An optical sensor that finds the edge of each tape disc hangs over the middle of the web on this arm, which stands out square from a side plate and can be set anywhere along a 90 mm slot. The slot is 5.5 mm wide; an M5 T-bolt, kept from turning by a groove behind the plate, reaches 8 mm out of the plate's inner face and can be tightened only from this side. The sensor's holder has a 12.1 mm cross hole 36 mm long, weighs about 0.2 kg with the sensor, and must be able to sit from 144 to 180 mm from the plate, clamped by a thumb screw; 60 a year are needed.

The T-bolt cannot turn, so the arm itself has to be the nut. It is a 12 mm bright bar of 303, 180 mm long, faced square and tapped M5 at one end. The thread is 12 mm deep and takes the bolt's 8 mm without bottoming.

- **Diameter:** 12 mm slides in the holder's 12.1 mm hole. The end face also bears on about 2.7 mm of plate on each side of the 5.5 mm slot, so tightening the bolt pulls the arm square.
- **Spanner flats:** 10 mm apart and 12 mm long, milled 44 mm from the plate. The thumb screw is slackened first, or the sensor would swing round with the arm. One spanner then loosens the arm, and it slides along the slot; once it is tight again, the sensor is turned back to face the web and clamped.
- **Stiffness:** the holder's weight bends the arm by 2 × 162³ / (3 × 193,000 × 1,018) ≈ 0.01 mm, nothing for a sensor that looks for an edge.

Both ends have 0.5 mm chamfers, and the outer one leads into the holder.

CAD program (CadQuery, mm):

```python
"""Sensor rod."""

import cadquery as cq

PITCH = {3: 0.5, 4: 0.7, 5: 0.8, 6: 1, 10: 1.5}  # ISO 261, coarse
INNER = 176
SENSOR_X = 4
SENSOR_FLATS = 10


def tap(body, m, depth):
    """Blind thread at the major diameter, with the core hole three pitches deeper."""
    thread = cq.Workplane("XY").circle(m / 2).extrude(depth)
    core = cq.Workplane("XY").circle((m - PITCH[m]) / 2).extrude(depth + 3 * PITCH[m])
    return body.cut(thread.union(core))


d = 12
rod = cq.Workplane("XY").circle(d / 2).extrude(INNER + SENSOR_X)
rod = rod.edges("%CIRCLE").chamfer(0.5)

# spanner flats
flats = (
    cq.Workplane("XY", origin=(0, 0, 44))
    .pushPoints([(0, s * (SENSOR_FLATS + d) / 2) for s in (-1, 1)])
    .rect(2 * d, d)
    .extrude(56 - 44)
)
rod = rod.cut(flats)
rod = tap(rod, 5, 12)

result = rod
```
